A drive pushes a syringe's plunger down and must also pull it back, to stop the paste oozing. This part holds the plunger's thumb disc from below.

Datum: the syringe's axis, y to the rear; z = 0 at the disc's underside.

- Disc: 38 mm in diameter, on a cross of ribs 27 mm wide. The user slides it in from the front.
- A clamp screw on the axis then presses the disc down with up to 370 N.
- Drive: a flat seat at z = 0, from x = -11 to 9 and from y = 20 rearwards, with M3 threads, 6 mm deep, at x = ±5, y = 25.5. A stem comes down at y = 31.
- Side plates stand at x = ±19. At the end of the stroke the syringe's holder is at z = -3.5.
- Washed with warm water and detergent.
- 240 a year, two in each printer.

Only 3.5 mm are free below the disc, so the fork is a flat plate 3 mm thick, and its strength has to come from the material.

The clamp's 370 N act 25.5 mm ahead of the screws: 9.4 N m. The plate is 26 mm wide there, less two countersunk holes, which gives about 400 MPa. 6061 yields near 275 MPa and would stay bent; 7075-T6 yields near 500. The margin is small, so the clamp's travel must stay limited.

The slot is 28 mm wide, 0.5 mm clear of the ribs on each side, and ends in a half round behind them. The prongs are 4.5 mm wide and run 4 mm past the axis, so they support the disc on both sides of the clamp screw. Over them the fork measures 37 mm, 0.5 mm clear of the side plates; to the rear it narrows to 20 mm.

The outline is laser-cut. Countersunk M3 heads keep the underside flat over the holder.

The model, in CadQuery:

```python
"""Plunger fork. The thumb disc of a plain syringe slides in over it, and the clamp knob presses the disc down on it, so that the pusher can draw the plunger back.

The brief's datum, on the syringe's axis at the disc's underside, is at y = -42.5, z = -4.5 here; the axes point the same way.
"""

import cadquery as cq

SIDES = (-1, 1)
CLEARANCE = {2.5: 2.9, 3: 3.4, 4: 4.5, 5: 5.5}
SUNK_HEAD = {3: 6.72, 4: 8.96, 5: 11.2}  # ISO 10642
MGN9C_TOP = 10
TOWER_W = 44
SIDE_T = 3
INSIDE = TOWER_W / 2 - SIDE_T
SYRINGE_Y = -42.5
PUSHER_HALF = 11.5
FORK_T, FORK_W, FORK_SLOT, FORK_REACH, FORK_GAP, FORK_SCREWS = 3, 37, 28, 4, 1, (5, -17)
PLUNGER_DISC_T = 3.5


def mirrored(points):
    """A whole outline from the half that lies at positive x."""
    return [*points, *[(-x, y) for x, y in reversed(points)]]


PUSHER_FACE = INSIDE - MGN9C_TOP
FORK_Z = -FORK_GAP - PLUNGER_DISC_T

tip = SYRINGE_Y - FORK_REACH
outline = mirrored([
    (FORK_SLOT / 2, SYRINGE_Y),
    (FORK_SLOT / 2, tip),
    (FORK_W / 2, tip),
    (FORK_W / 2, -26),
    (PUSHER_FACE + 1, -PUSHER_HALF - 0.5),
])

fork = (
    cq.Workplane("XY", origin=(0, 0, FORK_Z))
    .polyline(outline)
    .threePointArc((0, SYRINGE_Y + FORK_SLOT / 2), (FORK_SLOT / 2, SYRINGE_Y))
    .close()
    .extrude(-FORK_T)
    # shoulders, then the back corners and the tips
    .edges("|Z and >>Y[-3]").fillet(6)
    .edges("|Z and (>Y or <Y)").fillet(2)
)

# countersunk from below; on this plane the local x runs along y
fork = (
    fork.copyWorkplane(cq.Workplane("YX", origin=(0, 0, FORK_Z - FORK_T)))
    .pushPoints([(FORK_SCREWS[1], side * FORK_SCREWS[0]) for side in SIDES])
    .cskHole(CLEARANCE[3], SUNK_HEAD[3], 90)
)

result = fork
```
